- Two cables, of 11 and 6 mm, feed a wheel motor that steers ±120°. They lie in a loose spiral that opens and closes. This part turns with the wheel, carries the spiral and leads the cables into the hollow axis.
- Datum: the steering axis and the upper face of the bearing's inner ring.
- Inner ring: bore 115 mm, twelve M8 threads on a 139 mm circle. Every second one is taken from below by the steering gear's screws. The hub below leaves 72 mm for the cables.
- Fixed plate around it: opening 190 mm, top face 15 mm above the datum.
- A fixed cable clamp and the steering motor's gearbox, both on that plate, come within 129 mm of the axis.
- Least radius for the 11 mm cable, at its middle: 60 mm where it flexes, 34 mm where it is held still.
- Loads: the cables' weight and drag only. Indoors; 60 a year.

The loads are small, but the shape is stepped and open at one side. At 60 a year a mould doesn't pay, so it is printed in PA12 powder, which needs no tool and no supports.

A foot of 160 mm diameter stands on the ring inside the plate's opening. Above it a 3 mm tray spreads to 250 mm. It passes 3 mm over the fixed plate and 4 mm inside the clamp and the gearbox. The core is 112 mm across, so the inner turn of the thick cable lies at 61.5 mm. Its wall rises 24 mm above the tray, enough for the two cables one above the other. A window in the wall lets them into the middle, and they are tied to the wall on both sides of it.

Without ties, the thick cable's turn through the window, at about 34 mm, would flex with the steering and miss the 60 mm by 26 mm, and it would rub on the window's edges. The wall therefore has two places for ties, about 5 mm from each side of the window: a slot 6 mm wide and 3 mm high at the tray, and a notch 6 mm wide and 3 mm deep in the top edge above it. One tie holds both cables outside the wall, the other inside, so that the turn between them keeps still, where 34 mm is allowed. The heads of both ties lie inside the wall, clear of the turns that move. The window's upright edges are rounded to 1.5 mm.

Nylon creeps under a tight screw. The three M8 holes are therefore sized for steel sleeves, which take the clamping force, and the heads sink below the tray's upper face.

CAD program (build123d, mm):

```python
"""Cable drum. z is measured from the floor: the upper face of the bearing's inner ring lies at z = 313."""

import math
from build123d import *

MODULE_Z = 313
SLEW_FLOOR = 15
MODULE_TOP = MODULE_Z + SLEW_FLOOR
DRUM_R = 56
TRAY_R = 125
TRAY_Z = MODULE_TOP + 6
LIMITER = (8.6, 11, 11, 14.5, 1.5)
TIE_AT = (50, -42)  # degrees round the core: the first tie holds the cables outside the wall, the second inside
TIE_W = 6
TIE_H = 3
UP = (0, 0, 1)
DOWN = (0, 0, -1)
CUT = Mode.SUBTRACT
FOOTED = (Align.CENTER, Align.CENTER, Align.MIN)
PITCH = {3: 0.5, 4: 0.7, 5: 0.8, 6: 1, 8: 1.25, 10: 1.5, 12: 1.75, 16: 2, 20: 2.5}
CAP, BUTTON, SUNK, SET = "ISO4762", "ISO7380", "ISO10642", "ISO4026"
SCREW_NAMES = {CAP: "Cap screw", BUTTON: "Button screw", SUNK: "Countersunk screw", SET: "Set screw"}


def circle(pcd, count, z, start=45):
    return [(pcd / 2 * math.cos(a), pcd / 2 * math.sin(a), z) for a in (math.radians(start + 360 * k / count) for k in range(count))]


def aimed(point, way):
    return Location(Plane(point, z_dir=way))


def spot(place, point=(0, 0, 0)):
    return tuple((place * Pos(*point)).position)


def heading(place, way):
    return tuple((place * Pos(*way)).position - place.position)


def block(xs, ys, zs, mode=Mode.ADD):
    with Locations((min(xs), min(ys), min(zs))):
        Box(*(abs(b - a) for a, b in (xs, ys, zs)), align=Align.MIN, mode=mode)


def rods(points, way, d, length, mode=Mode.ADD):
    with Locations(*[aimed(p, way) for p in points]):
        Cylinder(d / 2, length, align=FOOTED, mode=mode)


def holes(points, way, d, depth):
    rods(points, way, d, depth, CUT)


def turned(profile):
    """A profile of (radius, z), revolved about z."""
    with BuildSketch(Plane.XZ, mode=Mode.PRIVATE) as section:
        with BuildLine():
            Polyline(*profile, close=True)
        make_face()
    revolve(section.sketch, Axis.Z)


class Screws:
    """A pattern of screws: where the heads bear, the way the shanks point, and the grip from the head to the tapped face.

    A screw is locked if its grip is too short to keep a preload, or if it turns or shakes with the wheels."""

    def __init__(self, kind, d, length, grip, points, way, lock=False):
        self.kind, self.d, self.length, self.grip, self.lock = kind, d, length, grip, lock or grip < d
        self.seats = [(tuple(p), tuple(way)) for p in points]
        self.name = f"{SCREW_NAMES.get(kind)} M{d}x{length}" + ", thread lock" * self.lock

    def at(self, *places):
        moved = Screws(self.kind, self.d, self.length, self.grip, [], UP, self.lock)
        moved.seats = [(spot(place, p), heading(place, way)) for place in places for p, way in self.seats]
        return moved

    def where(self, wanted):
        some = self.at()
        some.seats = [seat for seat in self.seats if wanted(seat[0])]
        return some

    def facing(self):
        """The same pattern, and its mirror image about the XZ plane."""
        pair = self.at(HERE)
        pair.seats += [((x, -y, z), (u, -v, w)) for (x, y, z), (u, v, w) in self.seats]
        return pair

    def along(self, depth):
        return [aimed(Vector(p) + Vector(way) * depth, way) for p, way in self.seats]

    def threads(self, depth=None):
        """The tapped holes of a bought part."""
        depth = depth or self.length - self.grip + 2 * PITCH[self.d]
        return [thread(False, self.d, PITCH[self.d], spot(place), spot(place, (0, 0, depth))) for place in self.along(self.grip)]


def thread(male, d, pitch, start, end):
    return {"male": male, "d": d, "pitch": pitch, "from": [round(v, 3) for v in start], "to": [round(v, 3) for v in end]}


HERE = Location()
DRUM_SCREWS = Screws(CAP, 8, 25, LIMITER[2] + LIMITER[4], circle(139, 3, MODULE_Z + LIMITER[2] + LIMITER[4], 90), DOWN, lock=True)

with BuildPart() as drum:
    top = TRAY_Z + 24
    turned([(48, MODULE_Z), (80, MODULE_Z), (80, TRAY_Z - 3), (TRAY_R, TRAY_Z - 3), (TRAY_R, TRAY_Z), (DRUM_R, TRAY_Z), (DRUM_R, top), (DRUM_R - 4, top), (DRUM_R - 4, TRAY_Z), (48, TRAY_Z)])
    block((35, 70), (-28, 34), (TRAY_Z, top), CUT)  # the cables pass in here
    fillet(drum.edges().filter_by(Axis.Z).group_by(Axis.Z)[-1], 1.5)  # the window's upright edges, which the cables touch
    with Locations(*[Rot(0, 0, angle) for angle in TIE_AT]):
        for z in (TRAY_Z, top - TIE_H):  # each tie has a slot at the tray and a notch above it
            block((DRUM_R - 6, DRUM_R + 2), (-TIE_W / 2, TIE_W / 2), (z, z + TIE_H), CUT)
    limiters = [spot(place) for place in DRUM_SCREWS.along(LIMITER[4])]  # they take the screws' force off the plastic
    holes(limiters, DOWN, LIMITER[1] + 0.3, LIMITER[2])
    holes(limiters, UP, LIMITER[3] + 1, TRAY_Z - MODULE_Z)

result = drum.part
```
